Four cables, two of them with their plugs already fitted, enter a drone's electronics box through a notch in its rim, and this piece must seal round them against dust and spray. The notch is 100 mm wide, 14 mm deep and 5 mm thick, open at the top until the lid's foam gasket closes it. The piece is glued into the notch before the cables are laid in. From the notch's middle, the cables lie at -42 and -19.5 mm (both 3.2 mm thick), 8.5 mm (6.3 mm) and 38 mm (6.4 mm); any one of them must come out for repair without cutting off its plug. One goes into each of 120 craft a year.

A plug can't pass a cable-sized hole, so each hole is open to the top edge through a slit. The cable is laid in sideways, and the lid then closes over it.

The holes are 0.2 mm smaller than their cables, so the rubber grips them. Each cut takes away 0.3 mm. Four slits would therefore leave gaps, and I make the strip 102 mm long for the 100 mm notch: pressing it in brings the faces of all four together and squeezes them. At 101.2 mm they would only touch: 101.2 - 4 x 0.3 = 100.0 mm, so above the cables no squeeze would be left, and a strip cut 0.4 mm short would let spray in through gaps of 0.1 mm. The other 0.8 mm is squeeze, and a strip cut that short still keeps half of it. Its 14 mm height and 5 mm thickness fill the notch, with the holes at mid-height. Even the largest leaves nearly 4 mm of rubber below it.

EPDM stays soft outdoors and stands water and many farm chemicals. At 120 a year, laser cutting from sheet needs no tool, and a change of cable only changes the drawing.

The part in CadQuery (millimetres):

```python
"""Rear comb."""

import cadquery as cq

HUB_BOX = (146, 118)
HUB_WALL = 2.5
HUB_RIM = (158, 123)
HUB_RIM_H = 14
COMB_HALF = 50
COMB_SLIT = 0.3
COMB_SQUEEZE = 0.8  # extra length that presses the slits' faces together
COMBS = {"Rear": {"Flowmeter 2": (-42, 3.2), "Flowmeter 1": (-19.5, 3.2), "Payload": (8.5, 6.3), "Trunk": (38, 6.4)},  # each cable's x and diameter
         "Front": {"RTK": (-41, 3.4), "Radar": (-20, 3.4), "Controller": (0, 3.4), "Camera": (20, 3.2), "Radio": (39, 3.2)}}
HUB_ROOM = [size - 2 * HUB_WALL for size in HUB_BOX]
COMB_T = (HUB_RIM[1] - HUB_ROOM[1]) / 2
cables = COMBS["Rear"]

comb = cq.Workplane("XY").rect(2 * COMB_HALF + COMB_SLIT * len(cables) + COMB_SQUEEZE, HUB_RIM_H).extrude(COMB_T)
for x, d in cables.values():
    hole = cq.Workplane("XY").moveTo(x, 0).circle(d / 2 - 0.1).extrude(COMB_T)
    slit = cq.Workplane("XY").moveTo(x, HUB_RIM_H / 2).rect(COMB_SLIT, HUB_RIM_H).extrude(COMB_T)
    comb = comb.cut(hole).cut(slit)

result = comb
```
